- Job: couple a robot's roll gear to its arm tube, through the front bearing and its seal.
- All lengths run forward from the bearing's rear face.
- Bearing: crossed roller, bore 100, from 0 to 8. The gear's own 100 seat fills its bore up to 4.8; the inner ring must be clamped between the two pieces.
- Seal lip: on a 105 track, between 15 and 22.
- Arm tube: a 105 recess, 3 deep, with its floor at 28. Twelve M5 threads on an 89.5 circle, the first at 15°; the screws come from the gear's side.
- A standing guard tube, 76 across, passes through the middle.
- Torque 85 N m at peak; bending about 180 N m at rest. Up to 68 rpm, in grease.
- 2,000 needed a year.

Torque, bending and the bearing's clamping all pass through one short ring, so I make it in 42CrMo4, turned and then ground on the bearing seat and seal track.

A nose of 100, 3 long, enters the bearing from the front. It starts at 5, which leaves 0.2 to the gear: the screws then squeeze the inner ring between the gear's shoulder and the flange's 105 shoulder before the two pieces could touch.

Ahead of the nose the 105 diameter runs on for 20. It serves as seal track and then as spigot in the tube's recess, so one ground size does both. The lip runs at only 0.38 m/s, and I leave the track unhardened.

The 80 bore clears the guard tube by 2 all round. Twelve 5.5 holes leave 2 mm to the bore and 2.5 to the nose's outside. At peak the roll torque is 85 / 0.045 = 1.9 kN, shared by twelve clamped screws.

CAD program (CadQuery, mm):

```python
"""Roll flange. z runs forward from the nose's rear end, which lies 5 ahead of the bearing's rear face."""

import cadquery as cq

CLEAR = {3: 3.4, 4: 4.5, 5: 5.5, 6: 6.6, 8: 9, 10: 11, 12: 13.5, 16: 18}
ROLL_BEARING = (100, 116, 8)
ROLL_FRONT_SEAL = (105, 120, 7)
ROLL_SCREWS = (89.5, 12, 15)  # bolt circle: diameter, count, start angle
ROLL_BORE = 80

nose_length = 3
length = 23
edge = 0.5  # chamfer of the turned edges

nose_r = ROLL_BEARING[0] / 2
seal_r = ROLL_FRONT_SEAL[0] / 2
bore_r = ROLL_BORE / 2

# Half section (radius, z)
section = [
    (nose_r - edge, 0),
    (nose_r, edge),
    (nose_r, nose_length),
    (seal_r - edge, nose_length),
    (seal_r, nose_length + edge),
    (seal_r, length - edge),
    (seal_r - edge, length),
    (bore_r + edge, length),
    (bore_r, length - edge),
    (bore_r, edge),
    (bore_r + edge, 0),
]

flange = cq.Workplane("XZ").polyline(section).close().revolve(360, (0, 0), (0, 1))

# screw holes
screw_circle, screw_count, screw_start = ROLL_SCREWS
flange = (
    flange.copyWorkplane(cq.Workplane("XY", origin=(0, 0, length)))
    .polarArray(screw_circle / 2, screw_start, 360, screw_count)
    .hole(CLEAR[5])
)

result = flange
```
